Job: hold the base controller board in the nose of a delivery robot, and anchor the front cover. Positions in mm from the floor under the robot's middle, x right, y rear, z up.

The board is 160 × 80, centred at y = −150, on M3 standoffs at (±75, −115) and (±75, −185). The front cover's nut pockets rest at z = 121.5 around (±76, −234); M4 screws reach them from below. Posts with M6 threads come up from the chassis pan at (±30, −130) and (0, −198); others stand on your part at (±58, −203) and hold the deck above.

Castors swing underneath, up to z = 114, and suspension arms move at both sides from x = ±92 outward. Loads are the board and knocks on the cover. Make 3,000 a year.

Everything attaches at one level, so a flat plate will do: 4 mm aluminium 6061-T6, laser cut, with no bends. Its underside at z = 117.5 stays 3.5 mm above the castors' highest reach.

The body is 172 wide, which covers the board and keeps 6 mm to the suspension arms on each side. Two ears, 20 wide, run forward to y = −240.5 and reach under the cover's nut pockets; between them the plate ends at y = −213, since nothing there needs support.

Four millimetres give the M3 standoffs eight turns of thread, so they screw directly into the plate. The posts' screws pass through plain 6.6 holes, and the cover's screws through 4.5 holes.

CAD program (FreeCAD, mm):

```python
"""Board shelf. It carries the base board; the front shell is screwed to its two ears."""

import FreeCAD as App
import Part
from FreeCAD import Vector

PLATE_T = 4
PAN_TOP = 35
DECK_Z = 204
SHELF_POSTS, NOSE_POSTS = [(-30, -130), (30, -130), (0, -198)], [(-58, -203), (58, -203)]  # under and on the board shelf
SHELF_TOP, SHELF_W, SHELF_YS = (PAN_TOP + DECK_Z + PLATE_T) / 2, 172, (-213, -106)
BOARD_EDGE = 5
BASE_BOARD = (160, 80)
BASE_BOARD_Y = -150
BOTH = (-1, 1)


def grid(across, along):
    return [(i * across / 2, j * along / 2) for i in BOTH for j in BOTH]


SHELL_NUT_X = 76
SHELL_NUT_Y = -234
SHELL_EAR = 20
SHELL_SEATS = [Vector(s * SHELL_NUT_X, SHELL_NUT_Y, SHELF_TOP - PLATE_T) for s in BOTH]


def board_holes(size):
    return grid(size[0] - 2 * BOARD_EDGE, size[1] - 2 * BOARD_EDGE)


def prism(corners, depth, radius):
    outline = Part.makePolygon(corners + corners[:1])
    solid = Part.Face(outline).extrude(Vector(0, 0, depth))
    uprights = [e for e in solid.Edges if e.BoundBox.ZLength > depth / 2]
    return solid.makeFillet(radius, uprights)


def through(sheet, seats, d, reach=6):
    """Cuts holes through a sheet that lies on either side of the seats."""
    return sheet.cut([Part.makeCylinder(d / 2, 2 * reach, p - Vector(0, 0, reach)) for p in seats])


def on_level(points, z):
    return [Vector(x, y, z) for x, y in points]


(front, back), tip, ear = SHELF_YS, SHELL_NUT_Y - 6.5, SHELF_W / 2 - SHELL_EAR
half = [(SHELF_W / 2, back), (SHELF_W / 2, tip), (ear, tip), (ear, front)]
corners = on_level(half + [(-x, y) for x, y in half[::-1]], SHELF_TOP - PLATE_T)
shelf = prism(corners, PLATE_T, 6)
shelf = through(shelf, on_level(SHELF_POSTS + NOSE_POSTS, SHELF_TOP), 6.6)
shelf = through(shelf, SHELL_SEATS, 4.5)
shelf = through(shelf, [Vector(x, BASE_BOARD_Y + y, SHELF_TOP) for x, y in board_holes(BASE_BOARD)], 3)

result = shelf
Part.show(result)
```
